At each end of a hoist shaft a spool winds a thin steel tape, 25 mm wide. Between the spool and the bearing housing we need a cover that keeps a slack tape off the shaft, retains the bearing and carries two curved tape keepers.

Distances along the shaft start at the housing's face. The bearing's 35 mm outer ring is flush with it; a 21 mm spacer turns in front. The spool's inner flange, 116 mm in diameter, runs from 10 to 13 mm, and the tape's edge starts 0.5 mm beyond.

The housing has M4 threads 21 mm left and right of the axis, 19 mm up. The deck is 66 mm below the axis. The tape drops off the front and crosses the flange's edge 28° to 34° below level. The keepers' 3.5 mm tapping screws sit at a radius of 64 mm: at the front 54° below and 4° above level, at the rear 16° and 34° above.

The two shaft ends are mirror images; one part for both, please. 4,000 a year.

A thin cup with bosses, one part for two hands, at 4,000 a year: I mould it in ABS with 2.5 mm walls and 1° of draft.

The cup is 13.5 mm deep, so its rim ends 0.5 mm past the flange, except in the window. The keepers' feet lie on the rim and cover the gap round the flange. The bore is 119 mm at the rim, 1.5 mm clear of the flange all round. Outside it measures 124 mm, which leaves 4 mm to the deck.

The floor's 31 mm hole clears the spacer by 5 mm and overlaps the bearing's outer ring by 2 mm, which holds the ring in.

The rim would touch the tape's edge where the tape drops past it. A window 3 mm deep, from 4° to 46° below level, keeps it away. There the cup overlaps the flange by only 0.5 mm and the 1.5 mm gap is open: a slack tape that climbs over the flange can still catch in it. So the load cell on each tape must stop the hoist as soon as the tape goes slack. Four bosses with 2.8 mm holes take the keepers' screws. The floor has two pairs of 4.5 mm screw holes, one pair for each end of the shaft.

CAD program (build123d, mm):

```python
"""Spool shroud. A cup over the spool's inner flange, which carries the two tape keepers. Its rim is at z = 0, with the window toward -Y; it has a pair of holes for either end of a shaft."""

import math
from build123d import *

SPACER_LENGTH = 10
HOIST_BEARING = (17, 35, 10)
SPOOL_CORE = 96
SPOOL_D = 116
SPOOL_FLANGE = 3
SHROUD_GAP, SHROUD_WALL, SHROUD_SCREWS, SHROUD_WINDOW = 1.5, 2.5, [(-21, 19), (21, 19)], (4, 46)  # window: degrees under the level
KEEPER_PLAY = 0.5
KEEPER_SCREW_R = 64
CLEARANCE = {3: 3.4, 4: 4.5, 5: 5.5, 6: 6.6, 8: 9, 16: 17}
Z = Vector(0, 0, 1)
ON_BASE = (Align.CENTER, Align.CENTER, Align.MIN)


def rounded_corner(before, at, after, radius=0):
    """Start, middle and end of the arc that rounds a corner."""
    back, ahead = (before - at).normalized(), (after - at).normalized()
    half = math.acos(max(-1, min(1, back.dot(ahead)))) / 2
    reach = radius / math.tan(half)
    middle = at + (back + ahead).normalized() * (radius / math.sin(half) - radius) if radius else None
    return at + back * reach, middle, at + ahead * reach


def outline(corners):
    """A face through corners (x, y) or (x, y, radius)."""
    points = [Vector(c[0], c[1]) for c in corners]
    if sum(a.cross(b).Z for a, b in zip(points, points[1:] + points[:1])) < 0:
        return outline(corners[::-1])
    ends = [rounded_corner(points[k - 1], points[k], points[(k + 1) % len(points)], *corner[2:]) for k, corner in enumerate(corners)]
    edges = []
    for (first, middle, last), following in zip(ends, ends[1:] + ends[:1]):
        if middle is not None:
            edges.append(Edge.make_three_point_arc(first, middle, last))
        if (following[0] - last).length > 1e-5:
            edges.append(Edge.make_line(last, following[0]))
    return Face(Wire(edges))


def level(z):
    return Plane.XY.offset(z)


def pull(face, z0, z1, draft=0, mode=Mode.ADD):
    """Extrudes a face from z0 up to z1."""
    extrude(level(z0) * face, z1 - z0, dir=Z, taper=draft, mode=mode)


def rounds(points, d, z0, z1, draft=0, mode=Mode.ADD):
    """Cylinders, or drafted bosses, from z0 to z1."""
    top = d / 2 - abs(z1 - z0) * math.tan(math.radians(draft))
    with Locations([(x, y, min(z0, z1)) for x, y in points]):
        if draft:
            Cone(*((d / 2, top) if z1 > z0 else (top, d / 2)), abs(z1 - z0), align=ON_BASE, mode=mode)
        else:
            Cylinder(d / 2, abs(z1 - z0), align=ON_BASE, mode=mode)


def bore(points, d, z0, z1, draft=0):
    rounds(points, d, z0, z1, draft, Mode.SUBTRACT)


def polar(radius, angle):
    return radius * math.cos(math.radians(angle)), radius * math.sin(math.radians(angle))


def turned_by(angle, p):
    return polar(math.hypot(*p), math.degrees(math.atan2(p[1], p[0])) + angle)


SHROUD_DEPTH, SHROUD_BORE = SPACER_LENGTH + SPOOL_FLANGE + KEEPER_PLAY, SPOOL_D + 2 * SHROUD_GAP
SHROUD_TURN, WINDOW_HALF = 90 - sum(SHROUD_WINDOW) / 2, (SHROUD_WINDOW[1] - SHROUD_WINDOW[0]) / 2
KEEPER_HALF = (179 - WINDOW_HALF) / 2
KEEPER_TURNS = [side * (WINDOW_HALF + KEEPER_HALF) - 90 for side in (-1, 1)]
KEEPER_SCREWS = [polar(KEEPER_SCREW_R, side * (KEEPER_HALF - 8)) for side in (-1, 1)]
SHROUD_BOSSES = [turned_by(turn, p) for turn in KEEPER_TURNS for p in KEEPER_SCREWS]


def shroud_window():
    """Keeps the rim off the tape's edge."""
    with BuildPart() as part:
        pull(outline([polar(r, side * WINDOW_HALF - 90) for r, side in ((SPOOL_CORE / 2, -1), (SPOOL_D, -1), (SPOOL_D, 1), (SPOOL_CORE / 2, 1))]), 0, SPOOL_FLANGE, 3)
    return part.part


floor, window = SHROUD_DEPTH - SHROUD_WALL, shroud_window()
with BuildPart() as part:
    rounds([(0, 0)], SHROUD_BORE + 2 * SHROUD_WALL, 0, SHROUD_DEPTH, 1)
    bore([(0, 0)], SHROUD_BORE, 0, floor, 1)
    fillet(part.edges().filter_by_position(Axis.Z, floor, floor), 1)
    fillet(part.edges().filter_by_position(Axis.Z, SHROUD_DEPTH, SHROUD_DEPTH), 1 + SHROUD_WALL)
    rounds(SHROUD_BOSSES, 7.8, 0, SHROUD_DEPTH, 1)
    add(window, mode=Mode.SUBTRACT)
    bore(SHROUD_BOSSES, 2.8, 0, SHROUD_DEPTH, 0.5)
    bore([(0, 0)], HOIST_BEARING[1] - 4, floor, SHROUD_DEPTH)
    bore([turned_by(side * SHROUD_TURN, p) for side in (-1, 1) for p in SHROUD_SCREWS], CLEARANCE[4], floor, SHROUD_DEPTH)

result = part.part
```
